- Keeps a battery pack from rattling under the deck of a small floor cart.
- The pack is 120 x 76 mm on top, weighs 760 g and has a soft PVC sleeve. A strap below holds it 5.4 mm under the flat, powder-coated deck.
- The pad fills that gap and should press on the pack with about 100 N, also when pack and strap vary by a few tenths of a millimetre.
- It has to stay in place when the pack is taken out from below.
- Dry, indoors. 300 a year.

A gap that varies by tenths needs something soft with a long stroke. I take an 8 mm sponge sheet and let the strap squeeze it to 5.4 mm, about a third. A few tenths more or less then change the force only a little.

At 100 x 40 mm, 100 N is 0.025 N/mm², gentle on the pack's sleeve and thirteen times the pack's weight. The force of a given sponge varies, so it is to be tested.

The pad is smaller than the pack on every side, so it can't hang over an edge. It is laser-cut, with 5 mm corners that don't peel easily. The sheet is self-adhesive and sticks to the deck, so the pad stays there when the pack comes out.

CAD program (build123d, mm):

```python
"""Battery pad."""

from build123d import *

PAD = (100, 40, 8)

with BuildPart() as pad:
    with BuildSketch():
        RectangleRounded(*PAD[:2], 5)
    extrude(amount=PAD[2])

result = pad.part
```
